- Two screws tighten a rubber track by pushing its front wheel's fork away from a fixed beam. This part is what their tips push against.
- Datum: the beam's middle plane, at the level of the wheel's axle.
- Beam: 80 mm wide, top 60 mm above the datum, top corners rounded at 8 mm.
- A 6 mm plate lies along each side of the beam, its top edge 15 mm above the datum.
- Screw tips: 16 mm in diameter, 70 mm to each side, at datum level, pushing along the beam.
- Load: 4.8 kN a screw, when the track pulls at its peak in reverse.
- Room: the track's guide horns pass 96 mm above the datum.
- Mud and grit. 400 needed a year.

Both screws push the same way, so one piece across the beam can take them together. I cut a saddle from 15 mm S235 plate by laser. It goes over the beam with 1 mm play a side, and steps out to rest on the top edges of the side plates. That sets its height for welding without a jig.

The beam sets the play. It is a hollow section, whose width may be 1% over, 80.8 mm, and with 0.3 mm a side the saddle would open only 80.6 mm, 0.2 mm too little. With 1 mm it opens 82 mm over the beam and 94 mm over the side plates.

The ears reach 90 mm out, 20 mm past each screw's centre, so a tip stays on the face if the fork shifts in its guide. The faces are plain, with no socket to bind the screws.

Each screw pushes 24 mm outside the side plate: 4.8 x 24 = 115 N m on a root 114 mm high and 15 thick, about 27 MPa. The bridge over the beam is 14 mm high and stays 22 mm below the guide horns.

CAD program (CadQuery, mm):

```python
"""Tension lug. A saddle that sits on the track beam and on the skirts' edges. The screws' tips only push on it, and are free to follow the fork's play. The origin is midway between them."""

import cadquery as cq

AXLE_Z = 160
LOW_TOP = 160
BEAM_W = 80
BEAM_H = 60
BEAM_R = 8
SKIRT_T = 6
SKIRT_LAP = 15
BRIDGE_T = 15
TENSION_OUT = 70
TENSION_EAR = 20
SADDLE_H = 14
SADDLE_PLAY = 1  # the beam's width may be 1% over

side, tip, top, lap = BEAM_W / 2 + SADDLE_PLAY, TENSION_OUT + TENSION_EAR, LOW_TOP + BEAM_H - AXLE_Z, LOW_TOP + SKIRT_LAP - AXLE_Z
right = [(side, top), (side, lap), (side + SKIRT_T, lap), (side + SKIRT_T, -2 * TENSION_EAR), (tip, -TENSION_EAR), (tip, TENSION_EAR), (side + SADDLE_H, top + SADDLE_H)]
plate = (
    cq.Workplane("XY")
    .polyline(right + [(-x, y) for x, y in reversed(right)])
    .close()
    .extrude(BRIDGE_T)
)

# the saddle's inner corners
plate = (
    plate.edges("|Z")
    .edges(cq.selectors.BoxSelector((-side - 1, top - 1, 0), (side + 1, top + 1, BRIDGE_T)))
    .fillet(BEAM_R - 2)
)

# the outer corners of the ears and the saddle
plate = (
    plate.edges("|Z")
    .filter(lambda e: abs(e.Center().x) > side + SKIRT_T + 1)
    .fillet(8)
)

result = plate
```
